A prosthetic hand turns on this hollow spindle and must come off it without tools. Take the front face of the front bearing as zero. Two bearings of 20 bore, with a spacer between, fill the 20.5 mm behind it; their housing ends level with the front face. Behind them a gear takes the spindle's end, 20 across and up to 1 long, and is held by four M2 screws on a 7.3 radius. The hand's cup, 40 bore, begins 0.5 ahead and is 9 deep. Two opposed buttons, 5.94 across, lock it, with their axes 5 ahead; their springs rest 4.5 from the spindle's axis, and a 2 mm pin beside each, 14.2 out, ends its travel. Through the middle pass a plug, 6 across, down to 10 behind, then a slip ring's rotor, 5 across; its body, 8.5 across, ends 16.5 behind. A lean on the hand bends the spindle with 18 N m. One a year.

Everything the hand does passes through the 20 mm neck. With the 7 mm bore its section modulus is 774 mm³, so 18 N m gives 23 MPa: strength is no problem there. The drum in front is tighter. It is 9 high with 6 mm button bores across it, which leaves 1.5 mm above and below. I take 7075 for those walls.

The shape is turned and drilled from both ends: a 39.96 mm drum for the cup, a 23.5 mm shoulder against the inner ring only, and the 20 mm neck. The neck runs 0.9 past the bearings to centre the gear, which then clamps both inner rings.

The bore steps from 7 for the plug to 5, where the slip ring's rotor is bonded, and to 9.5 round the slip ring's body.

The button bores stop 1 mm short of the central bore, so the springs have a floor. The pins' holes run along each bore's edge and are reamed first; afterwards the drill would wander into the open bore.

The model, in FreeCAD:

```python
"""Wrist spindle, about z with the hand toward +z; the front face of the front bearing, the brief's zero, lies at z = 1.5."""

import FreeCAD as App
import Part
from FreeCAD import Vector

PITCH = {1.6: 0.35, 2: 0.4, 2.5: 0.45, 3: 0.5, 4: 0.7, 8: 1.25}
SLIP = 0.04
DRILL_POINT = 0.3
WRIST_BACK = -19
NOSE_D = 23.5
GEAR_SCREW_R = 7.3
COUPLING_Z = (2, 14)
DRUM_D = 40
DRUM_TOP = 11
BUTTON_Z = 6.5
BUTTON_D = 6
BUTTON_PIN = (2, 8)
BUTTON_R = dict(floor=4.5, foot=12, pin=14.2, body=21.7, stem=24.8)  # from the wrist's axis
PLUG_D = 6
Z = Vector(0, 0, 1)


def spaced(count, start=0):
    return [start + 360 * k / count for k in range(count)]


def turned(*corners):
    """Revolves a half section about z: corners (diameter, z), or (diameter, z, chamfer)."""
    at = [Vector(c[0] / 2, 0, c[1]) for c in corners]
    points = []
    for k, corner in enumerate(corners):
        before, p, after = at[k - 1], at[k], at[(k + 1) % len(at)]
        if len(corner) == 3:
            points += [p + (q - p).normalize() * corner[2] for q in (before, after)]
        else:
            points.append(p)
    return Part.Face(Part.makePolygon(points + points[:1])).revolve(Vector(), Z, 360)


def tapped(at, size, depth):
    """A blind thread going up from a point, with the core hole drilled on under the tap."""
    core, bottom = size - PITCH[size], depth + 2 * PITCH[size]
    tool = turned((0, 0), (size, 0), (size, depth), (core, depth), (core, bottom), (0, bottom + DRILL_POINT * core))
    return tool.translated(at)


back, drum = WRIST_BACK - 0.9, DRUM_D - SLIP
spindle = turned(
    (9.5, back), (20, back, 0.5), (20, 1.5), (NOSE_D, 1.5), (NOSE_D, COUPLING_Z[0]),
    (drum, COUPLING_Z[0]), (drum, DRUM_TOP, 0.5), (PLUG_D + 1, DRUM_TOP, 1),
    (PLUG_D + 1, -9), (5, -9), (5, -14.5), (9.5, -14.5),
)

gear_screw = tapped(Vector(GEAR_SCREW_R, 0, back), 2, 4.5)
button = Part.makeCylinder(BUTTON_D / 2, DRUM_D / 2 - BUTTON_R["floor"], Vector(BUTTON_R["floor"], 0, BUTTON_Z), Vector(1, 0, 0))
button_pin = Part.makeCylinder(BUTTON_PIN[0] / 2, DRUM_TOP - COUPLING_Z[0], Vector(BUTTON_R["pin"], BUTTON_D / 2, COUPLING_Z[0]))

spindle = spindle.cut([gear_screw.rotated(Vector(), Z, a) for a in spaced(4)])
spindle = spindle.cut([button.rotated(Vector(), Z, a) for a in (90, 270)])
spindle = spindle.cut([button_pin.rotated(Vector(), Z, a) for a in (90, 270)])

result = spindle
Part.show(result)
```
